A safe's emergency keyhole should be out of sight until it is needed. Design the small cover that hides it; the owner takes it off with a fingernail and presses it back on.

Datum: the lock's axis and the seat on the plastic fascia, with depth measured inward.

- The seat is a pocket 1.5 mm deep: 38.4 mm high, open on the right, where the keypad's recess begins 17 mm from the axis, and on the left following a 37.8 mm radius about the knob's axis, which is 57 mm to the left.
- A window through the seat is 26 mm wide and 38.2 mm high. Above and below the axis its walls end in a ledge 8.2 mm deep, in notches 11 mm wide.
- The steel door lies 11 mm deep.
- A scoop 12 mm wide in the fascia leads down to the middle of the cover's left edge.

It must match the silver fascia. 20,000 a year.

Injection-moulded ABS, painted silver, gives plate and snaps in one piece. The plate is 2.3 mm thick and follows the pocket with 0.2 mm of play above, below and on the left. On the right the pocket is open, and the legs have 2 mm to spare on each side in their notches, so with the legs alone the cover could slide 2 mm toward the keys. The plate therefore has a rib underneath, 20 mm long, 1 mm thick and 2 mm deep, with its outer face 12.8 mm to the right of the axis, where the window's side stops it after 0.2 mm. The rib reaches the window before the plate reaches the pocket, so its lower half slopes back by 0.5 mm to lead it in. A notch under its left edge, 12 mm wide and 1.3 mm high, takes the nail where the scoop ends.

Two legs, 7 mm wide and about 1 mm thick, reach through the window. They end 10.7 mm deep, 0.3 mm short of the door. Each has a 0.5 mm barb that catches under the ledge. A square barb would hold until something broke, so the barb's upper side is a ramp at 30 degrees to the leg.

Bending a leg by 0.5 mm takes about 3 N and strains it by about 1%, which ABS stands repeatedly. With friction on the ramps, a pull of roughly 6 N should free the cover; this is to be tried on samples.

The part in CadQuery (millimetres):

```python
"""Keyhole cover."""

from math import radians, tan
import cadquery as cq

FLOOR_Z = 11
KNOB_X = -57
RECESS_X = (17, 76)
PANEL_R = 38
PANEL_H = 38
PANEL_T = 2.3
COLLAR_Z = 2.8
NAIL_NOTCH = (6, 12, 2.6)
WINDOW_W = 26
SIDE_RIB, SIDE_PLAY = (1, 20, 2), 0.2  # stops the cover at the window's right side, as the pocket is open there
LEG_W, LEG_T, BARB, BARB_RAMP, CREST, BARB_L = 7, 1, 0.5, 30, 1.1, 2.5  # the keyhole cover's snap legs


def panel_outline():
    """The keyhole cover, hollowed on the left round the knob."""
    right = RECESS_X[0] - 0.2
    width = RECESS_X[0] - KNOB_X - PANEL_R / 2
    return (
        cq.Sketch()
        .push([(right - width / 2, 0)])
        .rect(width, PANEL_H)
        .reset()
        .push([(KNOB_X, 0)])
        .circle(PANEL_R, mode="s")
        .reset()
    )


def snap_leg(edge, catch):
    """A leg down from z = 0 with its outer face on y = edge; its barb has a ramp each way, so that it can be prised off."""
    face = edge + 0.1
    leg = (
        cq.Workplane("YZ")
        .polyline([
            (edge - LEG_T - 0.1, 0),
            (face - LEG_T, -catch - BARB_L),
            (face, -catch - BARB_L),
            (face + BARB, -catch - CREST),
            (face + BARB, -catch - BARB / tan(radians(BARB_RAMP))),
            (face, -catch),
            (edge, 0),
        ])
        .close()
        .extrude(LEG_W / 2, both=True)
    )
    taper = cq.Workplane("YX").rect(4 * edge, LEG_W).extrude(catch + BARB_L, taper=1)
    return leg.intersect(taper)


def side_rib(edge):
    """A rib down from z = 0 with its outer face on x = edge; its lower half slopes, to lead it into the window."""
    thick, length, height = SIDE_RIB
    return (
        cq.Workplane("XZ")
        .polyline([
            (edge - thick, 0),
            (edge - thick + 0.05, -height),
            (edge - 0.55, -height),
            (edge - 0.05, -height / 2),
            (edge, 0),
        ])
        .close()
        .extrude(length / 2, both=True)
    )


leg = snap_leg(PANEL_H / 2, FLOOR_Z - COLLAR_Z)

cover = (
    cq.Workplane("XY")
    .placeSketch(panel_outline())
    .extrude(PANEL_T)
    .edges("|Z")
    .fillet(1)
    .faces(">Z")
    .edges()
    .chamfer(0.5)
    .cut(cq.Workplane("XY").box(*NAIL_NOTCH).translate((KNOB_X + PANEL_R, 0, 0)))
    .union(leg)
    .union(leg.rotate((0, 0, 0), (0, 0, 1), 180))
    .union(side_rib(WINDOW_W / 2 - SIDE_PLAY))
)

result = cover
```
